Medicines and instruments travel in boxes inside a robot's locked cabinet. This is the surface for one upper level. Positions are from its centre.

- Carry a box 400 x 300 mm, 20 kg in all (200 N).
- Two side ledges, 480 mm long and centred front to rear, support it, with inner edges 438 mm apart. Each has two M4 threads, 228 mm from the centreline and 220 mm to front and rear.
- The ledges hang on welded posts, and each may be 1.5 mm out of place.
- It goes in and out through a door opening 482 mm wide, of which the open door leaves 467 mm clear; the cabinet is 597 mm deep inside.
- Take no more than 25 mm of height.
- It is wiped daily with disinfectant and must not snag hands or bags.
- 600 a year.

Daily disinfectant rules out paint that chips, so the shelf is bare stainless 304, laser-cut and folded. It is 476 mm wide, which passes the bare opening with 3 mm on each side, and 543 mm deep. It can't pass the open door level, so it is tipped sideways by 20°, where it spans 453 mm.

The sheet is 1.5 mm thick. Between the ledges the front and rear edges would be limp, so both are folded down 18 mm. These lips stiffen the span and turn the cut edge down. That edge hangs just where hands and bags reach into the level below, and would snag them if it were raw and its corners square. So the four lower corners of the lips are rounded to 5 mm, and all cut edges are deburred. Under an even 200 N the middle sags by about 3 mm by the plate formula, which a box will not notice; a loaded trial should confirm it.

The sides stay flat, because they lie on the ledges. Four 7 mm holes leave 1.5 mm each way round an M4 screw to take up the posts' error. They need screws with wide washers. The top is otherwise unbroken, so nothing collects dirt.

CAD program (CadQuery, mm):

```python
"""Shelf."""

import cadquery as cq

LINER_HOLE = 7  # under the captive washer of an M4 screw: a pair takes up 3 mm each way between two welded tubes
LIP_R = 5  # on the lips' lower corners, which hang over the level below
SHELF_HALF = 238
SHELF_L = 540
SHELF_SCREW = (228, 220)
SHELF_T = 1.5
LIP_H = 18

# The section of a folded sheet, bent on an inside radius equal to its thickness
inner = SHELF_L / 2
outer = inner + SHELF_T

result = (
    cq.Workplane("YZ")
    .polyline([
        (-inner, -LIP_H), (-inner, 0), (inner, 0), (inner, -LIP_H),
        (outer, -LIP_H), (outer, SHELF_T), (-outer, SHELF_T), (-outer, -LIP_H),
    ])
    .close()
    .extrude(SHELF_HALF, both=True)
    .edges("|X").edges(">>Z[-2]").fillet(SHELF_T)
    .edges("|X").edges(">Z").fillet(2 * SHELF_T)
    .edges("|Y").edges("<Z").fillet(LIP_R)  # all cut edges are deburred too
    .faces(">Z").workplane(origin=(0, 0, 0))
    .rect(2 * SHELF_SCREW[0], 2 * SHELF_SCREW[1], forConstruction=True)
    .vertices()
    .hole(LINER_HOLE)
)
```
